- Body of a keychain carabiner: hooks over straps up to 10 mm thick and holds a key ring.
- Datum: the gate's front stub. With the gate shut, x runs along it to its tip; it opens towards −y.
- Gate: 3 mm thick, legs 5.2 mm apart as far as x = 12; window 5.2 mm wide, x = 25.4 to 29.4, its corners at the crossbar rounded to 2 mm; crossbar to 32.2.
- Front stub: 1.8 mm diameter, 1.8 long, from the near leg. Rear stub: 2.4 mm diameter, 4.5 long, from the far leg, at (−3.6, 0.78). For fitting, the legs spread 2.7 mm at most.
- The gate springs towards +y, swings 29° and needs both stops. Its tip wanders 1.2 mm sideways.
- Ring band: 2.8 x 3 mm; captive when shut, removable at full swing.
- Pull: 490 N end to end; the gate can carry 160 N of it.
- Room: 75 x 30 mm. Sweat and rain.
- 3,000 a year.

One flat outline can carry the hook, the key loop and the gate's boss, so I laser-cut it from Ti-6Al-4V plate and mill it to 4.6 mm. That leaves 0.3 mm on each side between the gate's legs.

The key loop is an open C and carries the pull alone. Its lower bar is 3.4 mm deep: 490 x 8.3 / 8.9 + 31 = 488 MPa before corner peaks; yield is 825. The loop's tip dips between the legs and shuts the ring in.

At the nose, a notch stops the crossbar. The lip beside it narrows to 2.2 mm at its rounded point, so it clears the window's rounded corners with the gate up to 1.3 mm aside, just over the 1.2 mm that the gate wanders. Its back is undercut by 15° to hook the crossbar under load.

The pivot holes are 2.1 and 2.5 mm. A 3 mm deep groove in the far face leads the rear stub to its hole, so the legs spread 2.7 mm instead of 5.7.

The part in FreeCAD (millimetres):

```python
"""Frame: x runs from the key loop to the hook, y up from the spine, and z = 0 is the middle of the thickness.

The front hole is at pivot. on_gate() measures from there along the shut gate, which rises 12 degrees from x.
The gate's front stub stands 0.1 mm behind that hole's centre.
"""

from math import atan2, copysign, cos, degrees, radians, sin, sqrt, tan
import FreeCAD as App
import Part
from FreeCAD import Vector

edge_r = 0.4  # edges of frame and gate: chamfered, then tumbled about this round
large_r = 2
small_r = 0.5
length, height, thickness = 65, 26, 4.6
band = 3
end_rise = 6.5  # both ends are arcs that stand this far beyond their corners
hook_bore_r, throat_r, throat_angle = 13, 6.5, 30
nose_x, swell_y = 43.7, 21.3
loop_y = 6  # underside of the key loop
loop_bar = 3.4  # its lower bar, 0.4 deeper than the band to carry the rating
waist_x, waist_r = 17, 37.5  # the spine arches down from here
slant = 50  # of the arm and of the key loop's tip
tip_x, tip_width = 21.5, 2.5
boss_y, boss_top, boss_end, boss_r = 12.6, 3, 2.9, 2.3
crotch_r = 0.8  # under the arm, where the rating strains the frame most
pivot, gate_angle = Vector(15.7, 15.8, 0), 12
stagger = 3.7  # between the two holes: each leg turns about its own, which twists the gate
rear_hole_d, rear_sink_d = 2.5, 3.4  # countersunk on the far face too
front_hole_d, front_sink_d = 2.1, 2.7  # its play takes up the change in the stubs' spacing as the gate swings
groove_width, groove_depth = 3, 3  # in the far face: it leads the rear stub up to its hole, so the legs spread less
groove_short = 1  # its cutter stops so far under the hole's centre, and leaves the top and sides for the stub to bear on
arm_front, arm_back = 2.9, 0.9
foot_from, heel_low = 7.4, 1.4
foot_to, foot_high = 11.2, 2.4
foot_low = 1  # lies between the gate's legs
lip_from, lip_top, lip_front, lip_low = 26.5, 2.1, 0.8, -0.5
lead_in = 30  # both sides of the lip are bevelled from its top, and steer the gate's window onto it
notch_from, notch_to, undercut = 28.4, 32.5, 15  # the lip's back is undercut, to hook the crossbar under load
gate_t = 3
window_to = 29.3
set_x = 18.5
set_angle = 2
rise = (set_x + stagger) * sin(radians(set_angle))  # of the rear stub: the holes' line aims at the middle of the stroke


def way(angle):
    return Vector(cos(radians(angle)), sin(radians(angle)), 0)


def leg(hypotenuse, other):
    return sqrt(hypotenuse**2 - other**2)


def on_gate(along, above=0):
    return pivot + way(gate_angle) * along + way(gate_angle + 90) * above


def meet(a, a_angle, b, b_angle):
    """Where two lines cross, each given by a point and an angle."""
    return a + way(a_angle) * ((b - a).cross(way(b_angle)).z / way(a_angle).cross(way(b_angle)).z)


def meet_circle(point, angle, centre, radius):
    """Where a line, given by a point and an angle, leaves a circle."""
    nearest = meet(point, angle, centre, angle + 90)
    return nearest + way(angle) * leg(radius, (nearest - centre).Length)


def arc_centre(start, end, radius):
    """The centre of a radius_arc."""
    chord = end - start
    left = Vector(-chord.y, chord.x, 0).normalize()
    return (start + end) * 0.5 - left * copysign(leg(abs(radius), chord.Length / 2), radius)


def radius_arc(start, end, radius):
    """An arc that bulges to the left of its chord, or to the right if the radius is negative."""
    chord = end - start
    sagitta = abs(radius) - leg(abs(radius), chord.Length / 2)
    left = Vector(-chord.y, chord.x, 0).normalize()
    middle = (start + end) * 0.5 + left * copysign(sagitta, radius)
    return Part.Arc(start, middle, end).toShape()


def heading(side, place):
    """The angle of travel at a place on a side: (start, end, radius), with radius 0 if it is straight."""
    start, end, radius = side
    travel = end - start
    if radius:
        spoke = place - arc_centre(start, end, radius)
        travel = Vector(spoke.y, -spoke.x, 0) * copysign(1, radius)
    return degrees(atan2(travel.y, travel.x))


def round_corner(before, after, rounding):
    """Start, middle and end of the round between two sides, of which one at most is an arc."""
    corner = after[0]
    angle_in, angle_out = heading(before, corner), heading(after, corner)
    inward = copysign(rounding, way(angle_in).cross(way(angle_out)).z)  # positive to the left
    if before[2] or after[2]:
        arc, angle = (before, angle_out) if before[2] else (after, angle_in)
        beside = corner + way(angle + 90) * inward
        hub = arc_centre(*arc)
        crossings = [meet_circle(beside, a, hub, abs(arc[2] + inward)) for a in (angle, angle + 180)]
        centre = min(crossings, key=lambda crossing: (crossing - corner).Length)
    else:
        beside_in = corner + way(angle_in + 90) * inward
        beside_out = corner + way(angle_out + 90) * inward
        centre = meet(beside_in, angle_in, beside_out, angle_out)

    ends = []
    for side, angle in ((before, angle_in), (after, angle_out)):
        if side[2]:
            hub = arc_centre(*side)
            ends.append(hub + (centre - hub).normalize() * abs(side[2]))
        else:
            ends.append(centre - way(angle + 90) * inward)
    middle = centre + (corner - centre).normalize() * rounding
    return [ends[0], middle, ends[1]]


def profile(corners):
    """A face through corners: (place, rounding), or (place, rounding, radius of the arc to the next)."""
    sides = []
    for (start, _, *arc), (end, *_) in zip(corners, corners[1:] + corners[:1]):
        sides.append((start, end, arc[0] if arc else 0))
    rounds = []
    for (place, rounding, *_), before, after in zip(corners, sides[-1:] + sides[:-1], sides):
        rounds.append(round_corner(before, after, rounding) if rounding else [place])
    edges = []
    for (_, _, radius), here, there in zip(sides, rounds, rounds[1:] + rounds[:1]):
        if len(here) == 3:
            edges.append(Part.Arc(*here).toShape())
        start, end = here[-1], there[0]
        edges.append(radius_arc(start, end, radius) if radius else Part.LineSegment(start, end).toShape())
    return Part.Face(Part.Wire(edges))


def frame_outline():
    hook_r, loop_r = ((end_rise**2 + (span / 2) ** 2) / (2 * end_rise) for span in (height, height - loop_y))
    hook = Vector(length - hook_r, height / 2, 0)
    loop = Vector(loop_r, (height + loop_y) / 2, 0)
    waist = Vector(waist_x, loop_y - waist_r, 0)
    throat = hook + way(throat_angle) * (hook_bore_r - throat_r)
    front, back = on_gate(0) + way(90 - slant) * arm_front, on_gate(0) - way(90 - slant) * arm_back
    tip = Vector(tip_x, height, 0)
    under_tip = tip - way(90 - slant) * tip_width
    boss_x = on_gate(-stagger, rise).x - boss_end
    spine_and_hook = [
        (meet_circle(Vector(0, 0, 0), 0, waist, waist_r), large_r),
        (Vector(length - end_rise, 0, 0), large_r, -hook_r),
        (Vector(length - end_rise, height, 0), large_r),
    ]
    nose = [
        (Vector(nose_x, height, 0), small_r),
        (on_gate(lip_from, lip_top), small_r),
        (on_gate(lip_from, lip_front), small_r),
        (on_gate(notch_from + (gate_t / 2 - lip_low) * tan(radians(undercut)), lip_low), small_r),
        (on_gate(notch_from, gate_t / 2), edge_r),
        (on_gate(notch_to, gate_t / 2), small_r),
        (meet(on_gate(notch_to), gate_angle + 90, Vector(0, swell_y, 0), 0), small_r),
    ]
    inside_hook = [
        (meet_circle(Vector(0, swell_y, 0), 180, throat, throat_r), large_r, throat_r),
        (hook + way(throat_angle) * hook_bore_r, 0, hook_bore_r),
        (meet_circle(Vector(0, band, 0), 0, hook, hook_bore_r), small_r),
        (meet_circle(Vector(0, band, 0), 0, waist, waist_r + band), large_r, -waist_r - band),
    ]
    arm_and_boss = [
        (meet_circle(front, 180 - slant, waist, waist_r + band), small_r),
        (meet(front, -slant, on_gate(0, boss_top), gate_angle), boss_r),
        (meet(Vector(boss_x, 0, 0), 90, on_gate(0, boss_top), gate_angle), boss_r),
        (Vector(boss_x, boss_y, 0), boss_r),
        (meet(back, -slant, Vector(0, boss_y, 0), 0), small_r),
        (meet(back, -slant, Vector(0, loop_y + loop_bar, 0), 0), crotch_r),
    ]
    inside_loop = [
        (meet_circle(Vector(0, loop_y + loop_bar, 0), 180, loop, loop_r - band), 2 * large_r, loop_r - band),
        (meet_circle(Vector(0, height - band, 0), 180, loop, loop_r - band), small_r),
        (meet(under_tip, -slant, Vector(0, height - band, 0), 0), small_r),
    ]
    tip_and_foot = [  # the foot dips between the gate's legs and shuts the key loop
        (meet(under_tip, -slant, on_gate(0, foot_high), gate_angle), small_r / 2),
        (on_gate(foot_from, foot_high), small_r),
        (on_gate(foot_from, heel_low), small_r),
        (on_gate(foot_to, foot_low), small_r),
        (meet(tip, -slant, on_gate(foot_to), gate_angle + 90), large_r),
        (tip, large_r),
    ]
    loop_and_waist = [
        (Vector(end_rise, height, 0), large_r, -loop_r),
        (Vector(end_rise, loop_y, 0), large_r),
        (Vector(waist_x, loop_y, 0), 0, waist_r),
    ]
    return profile(spine_and_hook + nose + inside_hook + arm_and_boss + inside_loop + tip_and_foot + loop_and_waist)


holes = [(on_gate(0), front_hole_d, front_sink_d), (on_gate(-stagger, rise), rear_hole_d, rear_sink_d)]
groove_top = on_gate(-stagger, rise) - Vector(0, groove_short, 0)
groove_mouth = Vector(groove_top.x, boss_y, 0)

face = thickness / 2
up = Vector(0, 0, 1)

outline = frame_outline()
outline.translate(up * -face)
frame = outline.extrude(up * thickness)
rims = [edge for edge in frame.Edges if edge.BoundBox.ZLength < thickness / 2]
frame = frame.makeFillet(edge_r, rims)

for hole, d, sink_d in holes:
    frame = frame.cut(Part.makeCylinder(d / 2, thickness, hole - up * face, up))
    for side in (1, -1):
        frame = frame.cut(Part.makeCone(sink_d / 2, 0, sink_d / 2, hole + up * (side * face), up * -side))

across, beyond = Vector(groove_width / 2, 0, 0), Vector(0, groove_width / 2, 0)
slot = Part.Wire([
    Part.Arc(groove_top + across, groove_top + beyond, groove_top - across).toShape(),
    Part.LineSegment(groove_top - across, groove_mouth - across).toShape(),
    Part.Arc(groove_mouth - across, groove_mouth - beyond, groove_mouth + across).toShape(),
    Part.LineSegment(groove_mouth + across, groove_top + across).toShape(),
])
groove = Part.Face(slot).extrude(up * groove_depth)
groove.translate(up * -face)
frame = frame.cut(groove)

bevel = [(0, face), (-gate_t, face), (-gate_t, face - gate_t * tan(radians(lead_in)))]
bevel_half = window_to - lip_from
for side in (1, -1):
    corners = [on_gate(lip_from - bevel_half, lip_top + x) + up * (side * z) for x, z in bevel]
    triangle = Part.Face(Part.makePolygon(corners + corners[:1]))
    frame = frame.cut(triangle.extrude(way(gate_angle) * (2 * bevel_half)))

result = frame
Part.show(result)
```
